- Three copper bars in a 600 A panel end in cable lugs, 157.5 mm beyond their last support. This part ties the three ends together, so that fault forces between the phases cancel.
- Datum: the middle lug's M8 thread, in the common plane of the lug ends; x across the bars, z out of the wall.
- Threads at x -82.55, 0 and 82.55 mm. Live metal touches the plane from 16 mm left to 8 mm right of each. From z 18.5 up the lugs' bodies, also live, end in it too, from 14 mm left to 40 mm right.
- 480 V: 50.8 mm over surfaces between phases.
- An 88 kA peak gives about 14.4 N/mm, an estimate still to be tested. Half of each free end's load comes here: 14.4 x 157.5 / 2 = 1,130 N along x.
- Room: side walls at x -115 and 128, an end wall 18.5 mm in front of the lugs, cables from z 19.5 up. Bolt heads with washers take 7.3 mm.
- Joints run up to 65 K above the room.
- Quantity: 1,000 a year.

The brace must be strong along its length and insulate between its bolts. Glass-mat laminate GPO-3 does both in one flat strip, 200 x 30 x 8 mm, with three 9 mm holes.

Strength is not critical. Through a hole the section is (30 - 9) x 8 = 168 mm², so 1,130 N gives 6.7 MPa. An M8 bolt bears on the hole with 1,130 / (8 x 8) = 18 MPa.

Each phase touches 24 mm of the strip, which leaves 82.55 - 24 = 58.5 mm of surface between phases, against 50.8 required. The edges are part of that path. The strip is therefore sawn and drilled cold, because a laser would char them.

The 8 mm thickness and the bolt heads take 15.3 of the 18.5 mm before the end wall. The top edge, 15 mm above the bolts, passes 4.5 mm under the cables and 3.5 mm under the lugs' bodies. The strip must not be made tall enough to touch those: only 82.55 - 40 - 16 = 26.5 mm of surface would be left between phases.

The model, in build123d:

```python
"""Lug brace. The fault forces of the three phases cancel in it. Origin: its middle hole, on the face that lies on the lugs.
Here z points along the bars, away from the lugs; the brief's z, out of the wall, points along -y."""

from build123d import *

CLEARANCE = {4: 4.5, 5: 5.5, 6: 6.6, 8: 9, 10: 10.5}  # ISO 273 holes, by screw
BAR_PITCH = 82.55
BRACE_L = 200
BRACE_H = 30
BRACE_T = 8
BRACE_THREAD = 8

with BuildPart() as brace:
    with BuildSketch():
        Rectangle(BRACE_L, BRACE_H)
        with GridLocations(BAR_PITCH, 0, 3, 1):
            Circle(CLEARANCE[BRACE_THREAD] / 2, mode=Mode.SUBTRACT)
    extrude(amount=BRACE_T)

result = brace.part
```
